Six of these hold the two plates of a small racing drone 20 mm apart, which makes 2,400 a year. An M2 screw comes in at each end: 3.5 mm deep from above, and up to 5 mm from below. A nylon holder with 4.4 mm bores slides down over two of the posts and should not rattle much; rubbery holders with 3.8 mm bores must grip three others.

In a crash the battery pulls with 53 N. Assume that one post may take all of it in tension, or that six share it sideways, with their ends held square by the plates. Fitters shouldn't have to look which way up a post goes. Outdoor use, and every gram counts.

A diameter of 4 mm fits the 4.4 mm bores with 0.2 mm all round, stretches the 3.8 mm ones by 0.2 mm, and leaves a 1 mm wall outside an M2 thread. I turn it from 6061-T6, which is light and taps well, and have it anodised, because bare aluminium corrodes in the wet.

The threaded end is the weakest section. Its area is π/4 x (4² - 2²) = 9.4 mm², so 53 N in tension gives under 6 MPa. Sideways, each post takes 9 N on half its length, 90 N mm, which is about 15 MPa at the thread.

Both ends are alike, with 5.6 mm of thread, so the longest screw stops 0.6 mm short of its end. The 1.6 mm tapping drill goes right through, which gives chips and fluid a way out. Chamfers of 0.3 mm take off the sharp edges and help the holders on.

The part in CadQuery (millimetres):

```python
"""Post."""

import cadquery as cq

M2 = 2
POST_D, POST_H, POST_CHAMFER, POST_THREAD, POST_DRILL = 4, 20, 0.3, 5.6, 1.6

result = (
    cq.Workplane("XY")
    .circle(POST_D / 2)
    .extrude(POST_H)
    .edges("%CIRCLE")
    .chamfer(POST_CHAMFER)
    .faces(">Z")
    .workplane()
    .hole(POST_DRILL)
    .faces(">Z")
    .workplane()
    .hole(M2, POST_THREAD)
    .faces("<Z")
    .workplane()
    .hole(M2, POST_THREAD)
)
```
